The lower end of a servo's output shaft turns in a thin plastic deck and needs a bearing there. Heights are from the deck's top face.
- Seat in the deck: 4.45 mm bore, 1.8 mm deep, with a floor that has a 2 mm hole.
- Shaft: 1.48 mm journal passing right through. Above it a 1.98 mm shoulder rests on this part at 1.1 mm height.
- A loose gear with a 2 mm bore stands on the same face, round the shoulder.
- A wheel 9.42 mm across turns beside it, on an axis 6.1 mm away, from 0.15 to 0.9 mm height.
- Load: 53 N sideways at stall, and any push on the shaft. The shaft turns at up to 100 rpm, the loose gear at 1,240 rpm.
- Greased once, for life. 100,000 a year.

The neighbouring wheel comes within 1.39 mm of the shaft's axis, so whatever rises past it has to be slim. I turn the bush from phosphor bronze, which runs well on a steel shaft with little grease.

The body is 4.5 mm across and presses 0.05 mm tight into the deck, down to the floor. From there a 2.5 mm neck rises to the 1.1 mm height. It clears the wheel by 0.14 mm, and its end face carries both the shaft's shoulder and the loose gear.

The 1.5 mm bore is reamed over only the upper 1.5 mm. At 53 N that gives 53 / (1.5 x 1.5) = 24 MPa, which is fine at this speed. Below it the bore is relieved to 1.8 mm. Most of the running length then lies above the pressed body, where the press can't close it.

The model, in OpenSCAD:

```openscad
/*
Output bush. The body is pressed into the deck; the neck rises past the neighbouring wheel and carries the shaft's shoulder and the loose gear.

The solid stands on z = 0, its underside, which is 1.8 mm below the deck's top face. The constants ending in _Z are heights from the servo's underside.
*/

$fn = 96;

DECK_Z = 18;
LEAD_IN = 0.3;
FIRST_W = 0.6;
END_PLAY = 0.05;
PIN_END_PLAY = 0.15;
WHEEL_GAP = 0.2;
CASE_GAP = 0.15;
PIN_SEAT_Z = DECK_Z + CASE_GAP;
BUSH_TOP_Z = PIN_SEAT_Z + FIRST_W + PIN_END_PLAY + WHEEL_GAP;
TAIL_D = 1.5;
OUTPUT_BUSH_D = 4.5;
OUTPUT_BUSH_SEAT_L = 1.8;
BUSH_NECK_D = 2.5;
BUSH_LAND_L = 1.5;
BUSH_RELIEF_D = 1.8;
OUTPUT_BUSH_Z = DECK_Z - OUTPUT_BUSH_SEAT_L;
OUTPUT_BUSH_L = BUSH_TOP_Z - OUTPUT_BUSH_Z;
eps = 0.01;

module body() {
    rotate_extrude()
        polygon([
            [0, 0],
            [OUTPUT_BUSH_D / 2 - LEAD_IN, 0],
            [OUTPUT_BUSH_D / 2, LEAD_IN],
            [OUTPUT_BUSH_D / 2, OUTPUT_BUSH_SEAT_L],
            [BUSH_NECK_D / 2, OUTPUT_BUSH_SEAT_L],
            [BUSH_NECK_D / 2, OUTPUT_BUSH_L],
            [0, OUTPUT_BUSH_L]
        ]);
}

module bore() {
    translate([0, 0, -eps])
        cylinder(d = TAIL_D, h = OUTPUT_BUSH_L + 2 * eps);

    // 90 degree countersink
    translate([0, 0, OUTPUT_BUSH_L - END_PLAY - eps])
        cylinder(r1 = TAIL_D / 2 - eps, r2 = TAIL_D / 2 + END_PLAY + eps, h = END_PLAY + 2 * eps);

    // relief below the land
    translate([0, 0, -eps])
        cylinder(d = BUSH_RELIEF_D, h = OUTPUT_BUSH_L - BUSH_LAND_L + eps);
}

difference() {
    body();
    bore();
}
```
